A turning plate carries compression springs between two grinding wheels, which grind both ends at once. Each spring stands loose in one of these holders. Heights are from the lower wheel's face.

- Spring: 50 mm outside diameter, 80 mm long, 7 mm wire. It is dropped in by hand from above, rests on the surface below, and falls out downwards when a gate opens.
- The upper wheel's face is at 80 mm. Neither wheel may touch the holder.
- Plate: 20 mm thick, from 18 to 38 mm, with 28 holes of 60 mm on a 624 mm circle.
- Each wheel drags at its end of the springs with up to 350 N. In the worst case one spring takes all of it.
- The plate turns at up to 40 rpm in dry, abrasive grit.
- 1120 a year.

Springs and grit rub in this bore all day, so wear decides the material. I turn the tube from 42CrMo4, harden it, and grind the seat that is pressed into the plate.

The bore is 51 mm. Coiled springs of this size commonly vary by 0.5 mm either way. The largest, of 50.5 mm, has 0.25 mm round it, enough to drop through by its own weight; in a bore of 50.5 mm it would jam. The smallest, of 49.5 mm, has 0.75 mm round it and can lean by 1.4 degrees, so it still stands nearly upright. The upper mouth's 1 mm chamfer helps when loading by hand.

The tube is 64 mm long, from 8 to 72 mm. It holds most of the spring and stays 8 mm clear of each wheel.

Above the plate it widens to 64 mm. This collar rests on the plate and fixes the height. A grinding wheel can't finish a sharp corner between seat and collar, and what it left there would keep the collar from sitting down on the plate. So a relief 2 mm wide and 0.3 mm deep is turned into the seat under the collar before hardening. The holes are 69.9 mm apart, so neighbouring collars keep 5.9 mm between them. The seat is 0.05 mm over the hole, and the end below it is 59 mm, so it enters easily.

If the wheels drag opposite ways, the upper rim takes 350 x 80 / 64 = 438 N, 34 mm above the plate: 438 x 34 / 9,500 = 1.6 N/mm² at the relief, very little for this steel.

CAD program (FreeCAD, mm):

```python
"""Carrier tube. z is the height above the floor; the lower wheel's face is at WORK_Z."""

import FreeCAD as App
import Part
from FreeCAD import Vector

PRESS = 0.05
WORK_Z = 990
SPRING_L = 80
SPRING_D = 50
PLATE_Z = (1008, 1028)
TUBE_D = 60
CHAMFER = 0.5
LEAD = 1
RELIEF_W, RELIEF_DEPTH = 2, 0.3  # lets the grinding wheel run out under the collar


low, high = WORK_Z + 8, WORK_Z + SPRING_L - 8
bore_r = (SPRING_D + 1) / 2  # springs vary by 0.5 either way
nose_r = (TUBE_D - 1) / 2
press_r = (TUBE_D + PRESS) / 2
head_r = (TUBE_D + 4) / 2

# Half section as (radius, z): up the bore, then down the outside
profile = [
    (bore_r + LEAD, low),
    (bore_r, low + LEAD),
    (bore_r, high - LEAD),
    (bore_r + LEAD, high),
    (head_r, high),
    (head_r, PLATE_Z[1]),
    (press_r - RELIEF_DEPTH, PLATE_Z[1]),
    (press_r - RELIEF_DEPTH, PLATE_Z[1] - RELIEF_W),
    (press_r, PLATE_Z[1] - RELIEF_W),
    (press_r, PLATE_Z[0] + CHAMFER),
    (press_r - CHAMFER, PLATE_Z[0]),
    (nose_r, PLATE_Z[0]),
    (nose_r, low),
]
points = [Vector(r, 0, z) for r, z in profile]
section = Part.Face(Part.makePolygon(points + points[:1]))

result = section.revolve(Vector(0, 0, 0), Vector(0, 0, 1), 360)
Part.show(result)
```
